Each forearm of a toy robot has a flat land on top, 8.4 mm wide and 16.6 mm long, for a dark grip pad. As the arm is drawn, its rounded back stands through this land, by 0.2 mm at the centre and 0.35 mm near the hand. One pad design serves both arms, so 200,000 are made a year. Inside the hollow arm a screw boss 5.2 mm across stands 8.7 mm from the land's centre toward the hand and 1.1 mm toward the outer side. For each peg of the pad the arm has a hole, 2.1 mm across at its inner end, through a boss that ends in a flat 4 mm below the land. The arm is still open underneath when the pad is fitted. Children hold the arm here to pose it, and the pad must not lift at the edges or show how it is held.

This is a small grip that has to stay flat, so it is a solid strip of black ABS, injection moulded. Its base is 7.8 x 15.9 mm and leaves about 0.3 mm of the land showing all round. The sides lean in by 8.5° toward the top, which helps the mould. They are still steep enough for a fingernail to push against, so the base must lie close on the land to keep the nail from getting under it.

Eight rounded ribs run across it at a pitch of 1.9 mm. The strip is 1.1 mm thick between them and 1.8 mm at the crests.

Two 2 mm pegs go through the land and are upset to 3.4 mm heads inside the arm. They sit 4.5 mm from the centre toward the shoulder and only 2.5 mm toward the hand. At 4.5 mm there too, the head would touch the screw boss: the centres would be 4.3 mm apart, and the two radii add up to 4.3 mm. The pad is symmetric across its width, so the same piece fits left and right.

The flat base needs a land that lies clear of the arm's rounded back. With the back up to 0.35 mm through the land, the pad would ride on it and its edges would gape. The arm's designer is therefore asked to raise the land and the peg seats under it by 0.5 mm, which puts the land at least 0.15 mm above the back. The pad is drawn for this raised land; the seats stay 4 mm below it, so the pegs keep their length.

The part in build123d (millimetres):

```python
"""Forearm pad."""

import math
from build123d import *

TOP = 1
BOTTOM = -1
DRAFT = math.tan(math.radians(1))  # on walls and ribs
PIN_DRAFT = math.tan(math.radians(0.6))  # on bosses and in bores
PEG_D, PEG_SEAT, PEG_HEAD = 2.0, 4.0, (3.4, 0.8)  # staked pegs of the black trim
PAD_X = 58.4
PAD_Y = -36.8
PAD_SIZE = (7.8, 16)
PAD_RIBS = 8


def turned(profile, at=Plane.XY):
    """A profile of (r, z) turned about the plane's normal; a third number rounds that corner."""
    with BuildPart() as part:
        with BuildSketch(Plane.XZ) as sketch:
            with BuildLine():
                Polyline(*[p[:2] for p in profile], close=True)
            make_face()
            for r, z, *rounding in profile:
                if rounding:
                    fillet(sketch.vertices().sort_by_distance((r, z, 0))[0], rounding[0])
        revolve(axis=Axis.Z)
    return part.solid().transform_shape(at.reverse_transform)


def along_z(x, y, side=TOP, z=0):
    return Plane((x, y, z), (1, 0, 0), (0, 0, side))


def post(at, start, end, d, draft=PIN_DRAFT):
    """A round boss or core pin along the plane's normal: d across at start, growing toward end by its draft."""
    far = d / 2 + draft * abs(end - start)
    return turned([(0, start), (d / 2, start), (far, end), (0, end)], at)


def block(x, y, z, axis="y", draft=DRAFT, corner=0):
    """A box between two values each way, at size at the first value along the axis and growing from there by the draft."""
    spans = {"x": x, "y": y, "z": z}
    (a0, a1), (u0, u1), (v0, v1) = [spans[k] for k in {"x": "xyz", "y": "yzx", "z": "zxy"}[axis]]
    plane = {"x": Plane.YZ, "y": Plane.ZX, "z": Plane.XY}[axis]
    with BuildPart() as part:
        with BuildSketch(plane.offset(a0)):
            with Locations(((u0 + u1) / 2, (v0 + v1) / 2)):
                RectangleRounded(abs(u1 - u0), abs(v1 - v0), corner) if corner else Rectangle(abs(u1 - u0), abs(v1 - v0))
        extrude(amount=a1 - a0, taper=-math.degrees(math.atan(draft)))
    return part.solid()


def peg(at, root, seat, staked=True):
    """A peg from its root through to the seat: with its head, or as moulded with the same volume."""
    r, (head, high) = PEG_D / 2, PEG_HEAD
    if staked:
        return turned([(0, root), (r + PIN_DRAFT * (seat - root), root), (r, seat), (head / 2, seat), (head / 2, seat + high, 0.6), (0, seat + high)], at)
    tail = 0.95 * high * (head / PEG_D) ** 2
    return post(at, seat + tail, root, PEG_D - 2 * PIN_DRAFT * tail)


def pad_pegs():
    return [(PAD_X, PAD_Y + 4.5), (PAD_X, PAD_Y - 2.5)]


staked = True

w, l = PAD_SIZE
pitch = (l - 1) / PAD_RIBS
with BuildPart() as pad:
    with BuildSketch(Plane.YZ):
        with BuildLine():
            crests = [(pitch * (k / 2 - PAD_RIBS / 2), 1.1 + 0.7 * (k % 2)) for k in range(2 * PAD_RIBS + 1)]
            for k in range(PAD_RIBS):
                ThreePointArc(*crests[2 * k:2 * k + 3])
            Polyline(crests[-1], (l / 2, 1.1), (l / 2, 0), (-l / 2, 0), (-l / 2, 1.1), crests[0])
        make_face()
    extrude(amount=w, both=True)
    add(block((-w / 2 + 0.3, w / 2 - 0.3), (-l / 2 + 0.35, l / 2 - 0.35), (2, 0), "z", 0.15, 0.8), mode=Mode.INTERSECT)
    add([peg(along_z(0, y - PAD_Y, BOTTOM), -0.5, PEG_SEAT, staked) for _, y in pad_pegs()])

result = pad.part
```
